In a spring-applied motor brake, a rotating friction disc is squeezed between a moving armature and a fixed plate. This is the fixed plate. It also closes the brake as a unit before it goes on the motor.

- It sits in a round seat 59.2 mm across and 1.2 mm deep, on a flat floor.
- Friction ring of the disc: 37 to 44 mm across, pressed with 284 N, up to 2 N m on this face.
- A splined hub, 28 mm over its teeth, turns inside it.
- Six M3 screws, 24.75 mm from the axis and every 60 degrees from 30. Those at 90, 210 and 330 degrees are countersunk, heads 6.72 mm, entering from the seat side, and must not touch the floor. The others pass through.
- Round each screw, a 4.9 mm spacer stands on the friction side. The spacers set an air gap of 0.10 to 0.15 mm.
- The lining is rated for friction on zinc.
- 5,000 a year.

A flat ring with six holes is a natural stamping, and DC01 is cheap and blanks well. But the spacers stand on the same face as the disc rubs on, so any bow would go straight into an air gap of about 0.12 mm. Both sides are therefore ground after stamping, then zinc plated as the lining wants.

The outside is 59 mm, which leaves 0.1 mm all round in the seat and centres the brake. The 30 mm bore clears the hub's teeth by 1 mm and stays well inside the friction ring.

Thickness is 2.8 mm. The countersinks open to 6.9 mm, which drops the heads 0.1 mm below the surface, and about 1 mm of straight 3.4 mm hole remains under each cone. Outside the countersinks 1.3 mm of rim is left.

CAD program (build123d, mm):

```python
"""End plate. ."""

import math
from build123d import *

CLEAR = {3: 3.4, 4: 4.5}  # clearance holes by screw size
CSK_HEAD = {3: 6.72, 4: 8.96}  # ISO 10642
PLATE_D = 59
PLATE_BORE = 30
PLATE_T = 2.8
BOLT_PCD = 49.5
PLATE_SCREW_ANGLE = 90
MOUNT_SCREW_ANGLE = 30
BOLT_R = BOLT_PCD / 2
ON_BASE = (Align.CENTER, Align.CENTER, Align.MIN)


def polar(radius, degrees):
    return radius * math.cos(math.radians(degrees)), radius * math.sin(math.radians(degrees))


def circle_of(radius, count, first=0):
    return [polar(radius, first + 360 / count * k) for k in range(count)]


PLATE_SCREWS = circle_of(BOLT_R, 3, PLATE_SCREW_ANGLE)
MOUNT_SCREWS = circle_of(BOLT_R, 3, MOUNT_SCREW_ANGLE)
PILLARS = PLATE_SCREWS + MOUNT_SCREWS

with BuildPart() as plate:
    with BuildSketch():
        Circle(PLATE_D / 2)
        Circle(PLATE_BORE / 2, mode=Mode.SUBTRACT)
        with Locations(*PILLARS):
            Circle(CLEAR[3] / 2, mode=Mode.SUBTRACT)
    extrude(amount=PLATE_T)
    with Locations(*PLATE_SCREWS):
        Cone(CSK_HEAD[3] / 2 + 0.1, 0, CSK_HEAD[3] / 2 + 0.1, align=ON_BASE, mode=Mode.SUBTRACT)

result = plate.part
```
